- Insulating crossbar that holds the ends of four copper bars in a metal tray. They carry up to 1000 V DC and 250 A.
- Datum: the tray's underside and its middle. The tray's floor is 2 thick and its walls are 272 apart inside.
- Each wall has two holes for M4 screws, at heights 22 and 52. The screws reach 10 in.
- The copper bars, 20 wide and 5 thick, lie at height 72, centred 30 and 100 to each side of the middle. An M5x16 screw holds each from above.
- Cooling air must enter the tray underneath this part.
- Bare live metal needs 14 of creepage to other poles and to the tray.
- Load: tightening of the joints, and some 10 N from each cable. The bars run warm.
- 1600 a year.

Creepage and stiffness are both easy here if the part is one solid bar. I take glass-epoxy laminate FR-4, which insulates, stays stiff beside warm copper and holds a thread. Its plain grade, G10, has no flame retardant, and a loose joint at 250 A can set it alight. A moulded block would need a tool for what is only a rectangle with holes, so it is sawn from strip and tapped in a jig.

It is 272 long, to fit between the walls, 12 thick and 60 high. Its lower edge is at 12, which leaves 10 over the tray's floor for air. Its top at 72 carries the bars.

Neighbouring bars are at least 40 apart along the top, and the outer ones keep 26 to the walls, against 14 required. The M5 threads are 14 deep for screws that enter by 11. The M4 threads in the ends are 14 deep too; between a live screw and an earthed one, about 20 of solid laminate remains.

The model, in build123d:

```python
"""Terminal support, of flame-retardant laminate FR-4. Spans the tray from wall to wall; cooling air enters under it."""

from build123d import *

BOTH = (-1, 1)  # left, right
T = 2  # sheet of the tray
BOX_HALF = 138
LANES = (-100, -30, 30, 100)
BAR_Z = 72
BLOCK_T = 12
BLOCK_LIFT = 12
BLOCK_SCREWS = (22, 52)
BLOCK_THREAD = 14


def plan(z=0):
    """Sketch plane (x, y), facing up."""
    return Plane.XY.offset(z)


def front(x=0):
    """Sketch plane (y, z), facing +x."""
    return Plane.YZ.offset(x)


def oblong(on, w, h, r=0, at=((0, 0),)):
    with BuildSketch(on) as sketch:
        with Locations(*at):
            if 2 * r == w == h:
                Circle(w / 2)
            elif 2 * r >= min(w, h):
                SlotOverall(max(w, h), min(w, h), rotation=90 * (h > w))
            elif r:
                RectangleRounded(w, h, r)
            else:
                Rectangle(w, h)
    return sketch.sketch


def circles(on, d, at=((0, 0),)):
    with BuildSketch(on) as sketch:
        with Locations(*at):
            Circle(d / 2)
    return sketch.sketch


def slab(on, w, h, t, r=0, at=((0, 0),)):
    extrude(oblong(on, w, h, r, at), t)


def holes(on, d, depth, at=((0, 0),)):
    extrude(circles(on, d, at), depth, mode=Mode.SUBTRACT)


with BuildPart() as part:
    slab(plan(BLOCK_LIFT), 2 * (BOX_HALF - T), BLOCK_T, BAR_Z - BLOCK_LIFT)
    holes(plan(BAR_Z), 5, -BLOCK_THREAD, [(x, 0) for x in LANES])
    for s in BOTH:
        holes(front(s * (BOX_HALF - T)), 4, -s * BLOCK_THREAD, [(0, z) for z in BLOCK_SCREWS])

result = part.part
```
